This wheel drives a rubber track belt on a one-tonne crawler; 120 are needed a year.

Its neighbours, from the axis of the gearbox's output:
- The belt has windows 20 wide and 38 long at a pitch of 72. Their middle lies 6 outward from the face of the output flange. Its inner face must run at radius 140, its cords at radius 149, and it is 16 thick at the windows and 30 over its tread lugs.
- The output flange has a centring spigot of 60, 10 high, and six M12 threads on a circle of 90.

Torque is 386 N m in steady driving and 770 N m at peak, in both directions. The belt carries grinding dust and weld spatter in with it, so the teeth must last in abrasive dirt.

Thirteen teeth follow from the belt: 2π × 149 / 72 = 13.

Abrasion decides the material. Wear plate of 450 HB comes hard from the mill, so the profile can be laser-cut and needs no heat treatment afterwards. Only the pilot is bored on the mill, because it centres the wheel.

The plate is 12 thick, which leaves 4 on each side in the belt's window. The disc's rim at radius 140 supports the belt. The teeth taper from about 23 there to 12 at their tips, so that they enter and leave the 38 window freely. They end at radius 156, flush with the belt's back at the windows and 14 short of the tread lugs' outer face.

If one tooth took the whole peak, that is 770 / 0.149 = 5.2 kN. Acting at the tip, it gives 5,200 × 16 / 1,076 mm³ = 77 MPa at the root. Six holes of 48 take out about 1 kg.

The model, in CadQuery:

```python
"""Sprocket."""

import cadquery as cq

CLEAR = {3: 3.4, 4: 4.5, 5: 5.5, 6: 6.6, 8: 9, 10: 11, 12: 13.5, 16: 17.5, 20: 22}  # ISO 273 medium
TRACK_INNER = 140
SPROCKET_TEETH, SPROCKET_T, SPROCKET_TIP = 13, 12, 156
SPROCKET_PCD, SPROCKET_PILOT = 90, 60

tooth = (
    cq.Workplane("XY")
    .polyline([(TRACK_INNER - 4, -13), (SPROCKET_TIP, -6), (SPROCKET_TIP, 6), (TRACK_INNER - 4, 13)])
    .close()
    .extrude(SPROCKET_T)
)

sprocket = cq.Workplane("XY").circle(TRACK_INNER).extrude(SPROCKET_T)
for k in range(SPROCKET_TEETH):
    sprocket = sprocket.union(tooth.rotate((0, 0, 0), (0, 0, 1), 360 * k / SPROCKET_TEETH))

sprocket = (
    sprocket.faces(">Z")
    .workplane(origin=(0, 0, SPROCKET_T))
    .hole(SPROCKET_PILOT)
    .polarArray(SPROCKET_PCD / 2, 0, 360, 6)
    .hole(CLEAR[12])
    .polarArray(190 / 2, 30, 360, 6)
    .hole(48)
)

result = sprocket
```
